- 150 a year, for the inside of a robot's base.
- It holds two 6 mm motor cables so that a tug on them doesn't reach the motor's plugs.
- Datum: the motor's axis on the underside of the plate above; x runs to the rear.
- The plate has two M4 threads, 10 mm deep, at x = 104 mm, y = ±14 mm.
- The cables run level along x, at y = ±9 mm, with their centres 49 mm below the plate. They are to be held between x = 55 and 95 mm by a cable tie 4.8 mm wide.
- Motor and plugs fill the space up to x = 50 mm.
- Load: a 50 N downward tug at x = 69 mm. Dry, no heat to speak of.

A flat foot under the plate and a shelf just above the cables, joined by an upright web, make a Z. That is one laser-cut blank with two bends, in 1.5 mm galvanised sheet, which needs no further finish.

The web drops 45 mm, so the shelf's lower face lies 1 mm above the cables. Two slots, 10 × 3 mm at ±20 mm, let the tie pass round both cables and the shelf. The shelf is 30 mm long and ends 8 mm short of the plugs.

The tug acts 35 mm from the screw line: 50 × 35 = 1,750 N mm. Across the 52 mm width, less two 4.5 mm holes, that gives 109 MPa, below the sheet's yield. Bends have a 1.5 mm inner radius, equal to the sheet's thickness.

CAD program (build123d, mm):

```python
"""Harness bracket, drawn upside down.

The origin is on the plate's underside at the web's rear face, 88 mm behind the motor's axis.
x runs forward, toward the motor, and z runs down from the plate.
"""

import math
from build123d import *

def pairs(xs, y):
    """Places on both sides of the middle plane."""
    return [(x, side * y) for x in xs for side in (-1, 1)]


CLEAR = {3: 3.4, 4: 4.5, 5: 5.5, 6: 6.6, 8: 9.0}
BRACKET_W = 52
BRACKET_H = 45
BRACKET_T = 1.5
BRACKET_R = 1.5
BRACKET_FOOT, BRACKET_SHELF = 26, 30
BRACKET_SCREWS = pairs((-16,), 14)
TIE_SLOTS, TIE_SLOT = pairs((19,), 20), (10, 3)
AXIS = [(0, 0)]
ON_BASE = (Align.CENTER, Align.CENTER, Align.MIN)


def disc(d, z0, z1, at=AXIS, mode=Mode.ADD, plane=Plane.XY):
    with Locations(*[plane * Pos(x, y, min(z0, z1)) for x, y in at]):
        Cylinder(d / 2, abs(z1 - z0), align=ON_BASE, mode=mode)


def holes(d, z0, z1, at=AXIS, plane=Plane.XY):
    disc(d, z0, z1, at, Mode.SUBTRACT, plane)


def slab(sketch, z0, z1, mode=Mode.ADD):
    extrude(Pos(0, 0, min(z0, z1)) * sketch, abs(z1 - z0), dir=(0, 0, 1), mode=mode)


def oblong(x0, x1, w, r=0.0, y=0.0):
    with BuildSketch() as s:
        with Locations(((x0 + x1) / 2, y)):
            RectangleRounded(x1 - x0, w, r) if r else Rectangle(x1 - x0, w)
    return s.sketch


def centred(size, r=0.0, x=0.0, y=0.0):
    return oblong(x - size[0] / 2, x + size[0] / 2, size[1], r, y)


def polygon(points, plane=Plane.XY):
    with BuildSketch(plane) as s:
        with BuildLine():
            Polyline(*points, close=True)
        make_face()
    return s.sketch


t, h = BRACKET_T, BRACKET_H
with BuildPart() as p:
    with BuildSketch(Plane.XZ) as s:
        add(polygon([(-BRACKET_FOOT, 0), (t, 0), (t, h - t), (BRACKET_SHELF, h - t), (BRACKET_SHELF, h), (0, h), (0, t), (-BRACKET_FOOT, t)]))
        for corners, r in ((((0, t), (t, h - t)), BRACKET_R), (((t, 0), (0, h)), BRACKET_R + t)):
            fillet([v for v in s.vertices() if any(math.dist((v.X, v.Y), c) < 0.01 for c in corners)], r)
    extrude(amount=BRACKET_W / 2, both=True)
    holes(CLEAR[4], 0, t, BRACKET_SCREWS)
    for x, y in TIE_SLOTS:
        slab(centred(TIE_SLOT, 1, x, y), h - t, h, Mode.SUBTRACT)

result = p.part
```
